When the power cable is off, the motor's socket must be kept clean, and the cover for it must not get lost. The same joint also needs a seal under the socket, so see whether one part can do both jobs.

Heights are from the top face of the post that carries the socket. Four feet, 7 mm in diameter and 1.2 mm high, stand on that face on a 32 mm square, and the socket's 4.5 mm flange rests on them. The post's bore is 31.7 mm, and the socket's back, 26 mm across, goes down through it. Above the flange rises a round barrel, 36 mm in diameter and 20 mm high. Screw heads, 8 mm across, stand 3.1 mm over the flange on the same square. Wet gloves, dirt, occasional grease. Stay below 45 mm. 5,000 a year.

One NBR moulding joins a gasket, a tether and a cap. With its gasket trapped under the socket, the cap can't go missing, and there is one part less to fit.

The gasket is 1.5 mm thick and the feet stop it at 1.2 mm, a 20% squeeze. Its corners are cut back to pass inside the feet, and its 31.9 mm opening lets the socket's back through. Corners that touched the feet could be pinched on top of them, so they stop 0.5 mm short. That leaves 2.7 mm of gasket beside the opening, which the squeeze spreads by about 0.3 mm each way.

The cap's bore is 35 mm, so it stretches by 1 mm over the barrel. A moulded rubber bore of this size varies by about 0.35 mm either way, so even the loosest cap stretches by 0.65 mm. A 35.6 mm bore would be too wide to grip every time: its stretch of 0.4 mm could shrink to only 0.05 mm. The mouth opens to 37 mm to start it by hand. The skirt is 14.5 mm long and ends 2.4 mm above the screw heads. A tab reaching 31 mm from the centre gives a glove something to pull.

The tether is 8 mm wide and 1.2 to 2 mm thick, moulded as a half ring beside the socket, so it lies unstrained with the cap on. The whole part ends 28.7 mm up.

The model, in build123d:

```python
"""Socket cap. Cap, pull tab, tether and the power socket's gasket in one moulding."""

from math import sqrt
from build123d import *

LEAD_IN = 0.5
POWER = dict(side=41.5, height=33.5, bore=34, spacing=32, screw=4, foot=7, gasket=1.5)
SQUEEZED = 0.8
GASKET_WEB, FOOT_GAP = 2.7, 0.5  # the gap gives the squeezed rubber room beside the feet
POWER_FLANGE = (41, 4.5)
POWER_BARREL = (36, 20)
CAP_D, CAP_SKIRT, CAP_TOP_D, CAP_TOP_T, CAP_DISH, CAP_GRIP = 43, 14.5, 46, 2.5, (30, 0.5), 1
CAP_BEAD = (2, 0.5)  # the raised ring round the dish
TAB_REACH, TAB_W, TETHER_W = 31, 13, 8
CAP_H = POWER["gasket"] * SQUEEZED + POWER_FLANGE[1] + POWER_BARREL[1] + CAP_TOP_T


def section(points):
    """Half section through the axis, from (r, z), or (r, z, fillet) at a rounded corner."""
    with BuildSketch(Plane.XZ) as half:
        Polygon(*[p[:2] for p in points], align=None)
        for r, z, radius in (p for p in points if len(p) == 3):
            fillet(half.vertices().sort_by_distance((r, z, 0))[0], radius)
    return half.sketch


def gasket_outline(station):
    """A square with its corners cut back to pass inside the pedestal's feet."""
    diagonal = station["spacing"] / sqrt(2) - station["foot"] / 2 - FOOT_GAP
    with BuildSketch() as outline:
        Rectangle(station["side"] - 1, station["side"] - 1)
        Rectangle(2 * diagonal, 2 * diagonal, rotation=45, mode=Mode.INTERSECT)
        fillet(outline.vertices(), 1)
        Circle(diagonal - GASKET_WEB, mode=Mode.SUBTRACT)
    return outline.sketch


under, loop, ring = CAP_H - CAP_TOP_T, -CAP_TOP_D / 2, CAP_DISH[0] / 2
with BuildPart() as cap:
    extrude(gasket_outline(POWER), POWER["gasket"])
    revolve(section([(0, under), ((POWER_BARREL[0] - CAP_GRIP) / 2, under), ((POWER_BARREL[0] - CAP_GRIP) / 2, under - CAP_SKIRT + 1),
                     (POWER_BARREL[0] / 2 + LEAD_IN, under - CAP_SKIRT), (CAP_D / 2, under - CAP_SKIRT, 0.8), (CAP_D / 2 - 0.7, under),
                     (CAP_TOP_D / 2, under), (CAP_TOP_D / 2, CAP_H, 1), (ring + CAP_BEAD[0] + LEAD_IN, CAP_H), (ring + CAP_BEAD[0], CAP_H + CAP_BEAD[1]),
                     (ring + 1, CAP_H + CAP_BEAD[1]), (ring, CAP_H - CAP_DISH[1]), (0, CAP_H - CAP_DISH[1])]), Axis.Z)
    with BuildSketch(Plane.XY.offset(under)) as tab:
        Polygon((CAP_DISH[0] / 2 + 2, -TAB_W), (TAB_REACH, -TAB_W / 2), (TAB_REACH, TAB_W / 2), (CAP_DISH[0] / 2 + 2, TAB_W), align=None)
        fillet(tab.vertices().group_by(Axis.X)[-1], 3)
    extrude(amount=CAP_TOP_T - CAP_DISH[1])
    with BuildSketch(Plane.XZ):
        outer, inner = CAP_H - CAP_DISH[1], under - POWER["gasket"] * SQUEEZED
        with Locations((loop, outer / 2)):
            Circle(outer / 2)
            Rectangle(outer, outer, align=(Align.MIN, Align.CENTER), mode=Mode.SUBTRACT)
            Rectangle(TETHER_W / 2, outer, align=(Align.MIN, Align.CENTER))
        with Locations((loop, under - inner / 2)):
            Circle(inner / 2, mode=Mode.SUBTRACT)
            Rectangle(TETHER_W, inner, align=(Align.MIN, Align.CENTER), mode=Mode.SUBTRACT)
    extrude(amount=TETHER_W / 2, both=True)

result = cap.part
```
